Fitters open the hose box on a robot's forearm whenever a gripper is changed, and it needs a lid that keeps dust and scale out. The datum is the centre of the box's round back, whose outside radius is 259.5 mm; one side runs straight along y = −259.5, the other leaves the curve at a tangent toward the front corner at x = 755, y = 140, and the front plate's outer face is at x = 755. On the −y side two straps pull the lid down with M6 screws from above at (24, −222) and (653, −222), which need threads in it, and on the other side M6 threaded blocks wait below at (59, 242) and (691, 141). It must stay put as the arm swings; 150 a year.

The lid follows the outside of the walls, so nothing sticks out to catch a hose, and runs 4 mm past the front plate to cover its top edge. It is a flat sheet of S235, 3 mm thick and about 1020 × 520 mm, laser-cut. It weighs around 11 kg, which one person can lift off. A folded rim would seal better, but it can't be bent round the curved back without a tool. Bare on the walls' edges, the lid would keep scale out but not fine dust: with four screws round some 2.7 m of edge, dust gets in wherever the sheet isn't quite flat. So the box's designer is asked for a strip of soft self-adhesive foam, 10 × 10 mm, stuck round the inside of the walls and the front plate and round the inner sides of the blocks, with its top 3 mm above their edges. The lid squeezes it by those 3 mm and still lies on the metal.

The two sides are held differently. Above the blocks the lid has plain Ø6.6 holes for M6. On the strap side the screws come from above and need a thread, which 3 mm of sheet can't offer, so two Ø8.7 holes take pressed-in clinch nuts from below, which stand 19 mm clear of the foam.

The model, in CadQuery:

```python
"""Box lid, with its underside on z = 0. The brief's datum, the centre of the round back, lies at (-243, 150) here."""

import math
import cadquery as cq

CLEAR = {3: 3.4, 4: 4.5, 5: 5.5, 6: 6.6, 8: 9, 10: 11, 12: 13.5, 16: 17.5, 20: 22, 24: 26, 30: 33}  # ISO 273


def polar(r, angle, about=(0, 0)):
    return about[0] + r * math.cos(math.radians(angle)), about[1] + r * math.sin(math.radians(angle))


POST_XS = (-245, 410)

SHEET_T = 3
CLINCH_D = 8.7  # the shank of a self-clinching nut M6, which gives thin sheet its thread
CORNER_W = 16  # the square threaded blocks under the lid's far edge
BOX_AT = (-243, 150)
BOX_R = 258
BOX_FRONT = 512
BOX_FAR = 290
BOX_NEAR = BOX_AT[1] - BOX_R
BOX_SLANT = math.degrees(math.acos(BOX_R / math.dist(BOX_AT, (BOX_FRONT, BOX_FAR))) + math.atan2(BOX_FAR - BOX_AT[1], BOX_FRONT - BOX_AT[0]))  # where the far side leaves the round back
STRAP_XS = (POST_XS[0] + 26, POST_XS[1])
BOX_LID_SPOTS = [(x, BOX_NEAR + 36) for x in STRAP_XS]
BOX_BLOCKS = [polar(along, BOX_SLANT - 90, polar(BOX_R - (SHEET_T + CORNER_W) / 2, BOX_SLANT, BOX_AT)) for along in (20, 660)]  # inside the far wall, for the lid's far edge


def box_outline():
    r = BOX_R + SHEET_T / 2
    corner = polar(SHEET_T / 2, BOX_SLANT, (BOX_FRONT, BOX_FAR))
    return (
        cq.Workplane("XY")
        .moveTo(*polar(r, 270, BOX_AT))
        .threePointArc(polar(r, 180, BOX_AT), polar(r, BOX_SLANT, BOX_AT))
        .lineTo(*corner)
        .lineTo(BOX_FRONT + 4, corner[1])
        .lineTo(BOX_FRONT + 4, BOX_AT[1] - r)
        .close()
    )


result = (
    box_outline()
    .extrude(SHEET_T)
    .faces(">Z")
    .workplane(origin=(0, 0, 0))
    .pushPoints(BOX_LID_SPOTS)
    .hole(CLINCH_D)
    .faces(">Z")
    .workplane(origin=(0, 0, 0))
    .pushPoints(BOX_BLOCKS)
    .hole(CLEAR[6])
)
```
